- Takes the torch-twist drive from a belt pulley outside a robot's wrist to a bevel gear inside it.
- Datum: the bevel gear's front face; distances run outward. All bores are 10 mm.
- Gear from 0 to 11 mm, then a shim, nominally 0.5 mm, picked for each gear to take out the pair's play.
- Double-row bearing, 14 mm wide, from 11.5 to 25.5.
- Pulley with hub from 25.5 to 39.5; its belt centres on 33.5.
- Gear and pulley have ways for 3 mm keys, 10 long.
- Ahead of the gear a space 16 mm across and 5 deep is free; beyond it the mating shaft turns.
- 3.8 N·m at peak, both ways, up to 410 rpm. Greased at the gear.
- One per robot, 300 robots a year.

Once the wrist is closed, only the pulley's end can be reached, so everything must tighten from there. The shaft therefore has a fixed head at the gear, 13 mm across and 2 thick, which fits the free space. An M4 screw at the other end, with a 15 mm washer that spans the pulley's bore, pulls gear, shim, bearing and pulley together. The shaft is 39.2 mm long under the head against a stack of 39.5, so the screw clamps with the 0.5 mm shim. A thinner shim shortens the stack, and at 0.2 mm nothing is left to clamp; the shaft's end must then be faced back by as much as the shim is under 0.5.

Torsion is worst at the key seats, which are 1.8 mm deep. Taking the 8.2 mm that remain, 3.8 N·m gives about 35 MPa. Plain C45 is ample, and it is turned from bar with its head in one piece.

One key seat lies in the middle of the gear, the other under the belt. The M4 thread runs beneath the outer seat and leaves 1.2 mm of metal there; an M5 would leave only 0.7.

CAD program (CadQuery, mm):

```python
"""J6 input shaft."""

import cadquery as cq

PITCH = 0.7
TAP_DRILL = 3.3
KEY_W, KEY_L = 3, 10  # DIN 6885 A keys
KEY_SINK = 1.8
MITRE_BACK = 20.5
MITRE_FRONT = 9.5
WHEEL_TEETH, PINION_TEETH = 80, 17  # module 1
OUTER_BELT = -85.5
GEAR_SHAFT, SHAFT_HEAD_L, NIP = 10, 2, 0.3  # each shaft ends NIP short, so that its end screw clamps
SHAFT_HEAD, END_SCREW = 13, 4
PINION_Y = -(WHEEL_TEETH + PINION_TEETH) / 2

PULLEY_W = 12
INPUT_AT = PINION_Y - MITRE_FRONT
MITRE_L = MITRE_BACK - MITRE_FRONT

top = INPUT_AT - OUTER_BELT + PULLEY_W - NIP
keys = [MITRE_L / 2, INPUT_AT - OUTER_BELT + PULLEY_W / 2]


def key_slab(width, x, z):
    """The seat of a round-ended key, with its floor on x."""
    return cq.Workplane("YZ", origin=(x, 0, z)).slot2D(KEY_L, width, 90).extrude(width)


def end_thread(d, depth):
    r, core, end = d / 2, TAP_DRILL / 2, depth + 2 * PITCH
    return (
        cq.Workplane("XZ", origin=(0, 0, top))
        .polyline([(0, 0), (r, 0), (r, -depth), (core, -depth), (core, -end), (0, -end - 0.36 * core)])
        .close()
        .revolve(360, (0, 0, 0), (0, 1, 0))
    )


head = (
    cq.Workplane("XY", origin=(0, 0, -SHAFT_HEAD_L))
    .circle(SHAFT_HEAD / 2)
    .extrude(SHAFT_HEAD_L)
    .edges("%CIRCLE")
    .chamfer(NIP)
)
shaft = (
    cq.Workplane("XY")
    .circle(GEAR_SHAFT / 2)
    .extrude(top)
    .faces(">Z")
    .edges()
    .chamfer(NIP)
)

result = head.union(shaft)
for z in keys:
    result = result.cut(key_slab(KEY_W, GEAR_SHAFT / 2 - KEY_SINK, z))
result = result.cut(end_thread(END_SCREW, 2 * END_SCREW + 2))
```
